Design the removable tail of a mains milling motor. It covers controller, switch and brushes, and cooling air enters through it. Sizes are in mm: x rearward from the clamping neck's face, z up.

- Housing: 67 diameter, ends at x = 136. Its 62.2 spigot, with four crush ribs, runs on to x = 168.
- Contents: a switch rod reaches radius 30.2 and, switched off, x = 194; a cord clamp's screws reach z = 28.6 at x = 214, y = 7 and -7; a carrier 46 wide, z = 2 to 13, ends at x = 229; a heat sink hangs to z = -22.
- Carrier's boss for one 2.9 screw: faces rearward at x = 235, y = 14, z = 13.
- Speed dial: 30 diameter, 6.4 thick, centre at 218.5, 6, -10.25, axis vertical, turned by a thumb from behind.
- Soft cord sleeve: 7 neck at y = 0, z = 23.3, up to x = 247, then an 8 shoulder outside.
- Load: 150 N downward at x = 203.
- Finger-safe; flame-retardant; opened by the owner.
- Room: 80 x 80, to x = 282.
- 20,000 a year.

One screw has to hold this cup, so the spigot must take the side loads. The cup grips all 32 mm of it. A 150 N push at x = 203 then puts 150 x 67 / 32 = 314 N on the spigot's end and spares the screw. The mouth is 62.6 mm wide, and the housing's crush ribs take up the play.

I mould it in flame-retardant PA6-GF30, with walls of mostly 2.2 to 2.9 mm. A core draws the inside, and two slides form the louvred sides. Each side has four slots at most 3 mm high, which keep fingers out and give about 500 mm2 of inlet in all.

The tail is notched at x = 229. The dial stands 4.5 mm out of a 27 x 7.8 mm slot there, within the thumb's reach but still ahead of the tail's end, where knocks land.

The cord's hole narrows to 7.1 mm at its outer end, so the sleeve's 8 mm shoulder cannot slip back in by itself. The screw's head is sunk and bears on 2.5 mm of plastic.

The model, in CadQuery:

```python
"""Rear cup."""

import cadquery as cq
from math import hypot, radians, tan

DRAFT, WALL = 0.6, 2.5
SLOPE = tan(radians(DRAFT))
BODY_R = 33.5
SEAM = 136
SPIGOT_R = 31.1
CUP_MOUTH = SPIGOT_R + 0.2
STEP_X, STEP_L, STEP_LEAN, STEP_FILLET, TAIL_R, TAIL_Z = 203, 8, 0.8, 8, 30.5, -2
END_CENTRE, END_R, END_FILLET = (160, 0, -27), 92, 7
NOTCH_X, NOTCH_Z, NOTCH_FLARE = 229, (-15.5, -5), 0.44
LOUVRE_X, LOUVRE_Z, LOUVRE_H, LOUVRE_PITCH, LOUVRE_BLIND = 164.5, -5.8, 3, 5.8, (21.5, 21.5, 0, 0)
CORD_Z = 23.3
NOSE_END = 247
NOSE_R = 4.3
NOSE_RISE = 0.03
NOSE_BLEND = 5
NOSE = ((0, NOSE_R), (2, 6), (4, 8.5), (6.5, 11), (10, 13), (15, 14), (20, 14))  # distance from the nose's end, radius
SLEEVE_D = 7  # the neck that lies in the nose
BOSS_X, BOSS_Y = 235, 14
DECK_TOP = 13
POT_AT = (218.5, 6)
DIAL_H = 6.4
DIAL_Z = sum(NOTCH_Z) / 2
FORK_X = 221


def turned(*points):
    """The solid of revolution about X with this outline of (x, radius)."""
    return cq.Workplane("XY").polyline(points).close().revolve(360, (0, 0, 0), (1, 0, 0))


def seam_down(solid, z=0):
    """The turned solid with its seam at the bottom and its axis at this height."""
    return cq.Workplane(obj=solid.val().moved(cq.Location((0, 0, z), (1, 0, 0), -90)))


def ring(x, length, d):
    return turned((x, 0), (x + length, 0), (x + length, d / 2), (x, d / 2))


def across(x):
    """Sketch plane square to the spindle, in (y, z)."""
    return cq.Workplane("YZ", origin=(x, 0, 0))


def side(height):
    """Sketch plane at y = -height, facing -y, in (x, z)."""
    return cq.Workplane("XZ", origin=(0, -height, 0))


def new_edges(body, *parts):
    """The edges of the body that none of its parts had."""
    old = [edge for part in parts for edge in part.edges().vals()]
    return body.newObject(cq.Compound.makeCompound(body.edges().vals()).cut(*old).Edges())


def step_cone(inset, ahead):
    """The slanted shoulder between the cup's barrel and its tail."""
    sections = []
    for t in -13, 1.25:
        r, z = BODY_R + t * (TAIL_R - BODY_R) - inset, t * TAIL_Z
        plane = cq.Plane((STEP_X - ahead + t * STEP_L + STEP_LEAN * z, 0, z), (0, 1, 0), (1, 0, -STEP_LEAN))
        sections.append(cq.Workplane(plane).ellipse(r, r * hypot(1, STEP_LEAN)).val())
    return cq.Workplane(obj=cq.Solid.makeLoft(sections, True))


def cord_nose(wall):
    """It carries on the sleeve's upper line, and flares down into the tail."""
    sections = [
        across(NOSE_END - back - wall)
        .center(0, CORD_Z + NOSE_R + NOSE_RISE * back - r - wall / 2)
        .circle(r - wall / 3)
        .val()
        for back, r in NOSE
    ]
    return cq.Workplane(obj=cq.Solid.makeLoft(sections))


def cup_body(wall=0):
    """The rear cup's outside or, with a wall, the drafted room in it."""
    mouth, narrowing = (CUP_MOUTH, SLOPE) if wall else (BODY_R, 0)
    low, high, flare = NOTCH_Z[0] - 0.65 * wall, NOTCH_Z[1] + 0.65 * wall, 30 * NOTCH_FLARE

    end = cq.Workplane(cq.Plane(END_CENTRE, (-1, 0, 0), (0, -1, 0))).cylinder(80, END_R - wall)
    tail = seam_down(
        turned((170, 0), (170, TAIL_R - wall + 35 * narrowing), (260, TAIL_R - wall - 55 * narrowing), (260, 0)),
        TAIL_Z,
    ).intersect(end)
    tail = tail.faces(">X").edges().fillet(END_FILLET - wall).clean()
    nose = cord_nose(wall)
    joined = tail.union(nose)
    if not wall:
        joined = new_edges(joined, tail, nose).fillet(NOSE_BLEND).clean()

    x = NOTCH_X - wall
    outline = cq.Sketch().polygon([(x, high), (x, low), (x + 30, low - flare), (x + 30, high + flare), (x, high)])
    if wall:
        outline = outline.vertices("<X").fillet(wall)
    notch = side(-BODY_R).placeSketch(outline).extrude(2 * BODY_R)
    notched = joined.cut(notch)
    if wall:  # no sharp inside corners round the notch
        notched = new_edges(notched, joined, notch).fillet(wall / 2).clean()

    barrel = seam_down(turned((SEAM, 0), (SEAM, mouth), (SEAM + 110, mouth - 110 * narrowing), (SEAM + 110, 0)))
    cone = step_cone(wall, wall)
    body = new_edges(barrel.intersect(cone), barrel, cone).fillet(STEP_FILLET - wall).clean()
    return body.union(notched)


def louvre(k, blind=0):
    z = LOUVRE_Z + k * LOUVRE_PITCH
    start, end = LOUVRE_X + k * LOUVRE_PITCH + blind, STEP_X + STEP_L - 3 + STEP_LEAN * z
    return (start, z), (end, z), (end + STEP_LEAN * LOUVRE_H, z + LOUVRE_H), (start + LOUVRE_H, z + LOUVRE_H)


def side_cuts(outline, floor):
    """An outline in (x, z), sunk into both sides of the cup as far as the solid floor."""
    return outline.extrude(BODY_R).cut(floor).mirror("XZ", union=True)


blind = side(8)
for k in 0, 1:
    start, end = louvre(k), louvre(k, LOUVRE_BLIND[k] + 1)
    blind = blind.polyline([start[0], end[0], end[3], start[3]]).close()

flute = side(8).placeSketch(
    cq.Sketch()
    .polygon([(193, -15), (198.5, -14.8), (201, -12.6), (226, -9.6), (198, -9.8), (193, -15)])
    .vertices("not >X")
    .fillet(1)
)

crease = side(8).moveTo(170, 18.5).threePointArc((182, 23), (188.5, 29)).offset2D(0.3)

screw = (BOSS_X, BOSS_Y, DECK_TOP)  # sunk screw
boss = turned((0, 0), (0, 4.8), (15, 5), (15, 0)).translate(screw)
cup = cup_body().cut(cup_body(WALL).cut(boss))
cup = cup.cut(turned((0, 0), (0, 1.6), (WALL, 1.6), (WALL, 3.1), (15, 3.3), (15, 0)).translate(screw))
cup = cup.cut(
    turned(
        (FORK_X, 0), (FORK_X, SLEEVE_D / 2 + 0.35), (NOSE_END, SLEEVE_D / 2 + 0.05), (NOSE_END, 0)
    ).translate((0, 0, CORD_Z))
)
cup = cup.cut(side_cuts(blind, ring(SEAM, 100, 2 * BODY_R - 1.6)))
cup = cup.cut(side_cuts(crease, ring(SEAM, 100, 2 * BODY_R - 0.5)))
cup = cup.cut(side_cuts(flute, ring(SEAM, 100, 2 * TAIL_R - 1.2).translate((0, 0, TAIL_Z))))

louvres = side(-(BODY_R + 1))
for k, shut in enumerate(LOUVRE_BLIND):
    louvres = louvres.polyline(louvre(k, shut)).close()
cup = cup.cut(louvres.extrude(14, taper=3).mirror("XZ", union=True))

dial_slot = (  # slot for the dial
    across(NOTCH_X - WALL)
    .center(POT_AT[1], DIAL_Z)
    .rect(27, DIAL_H + 1.4)
    .extrude(WALL)
    .edges("|X")
    .fillet(0.8)
)
cup = cup.cut(dial_slot)

result = cup
```
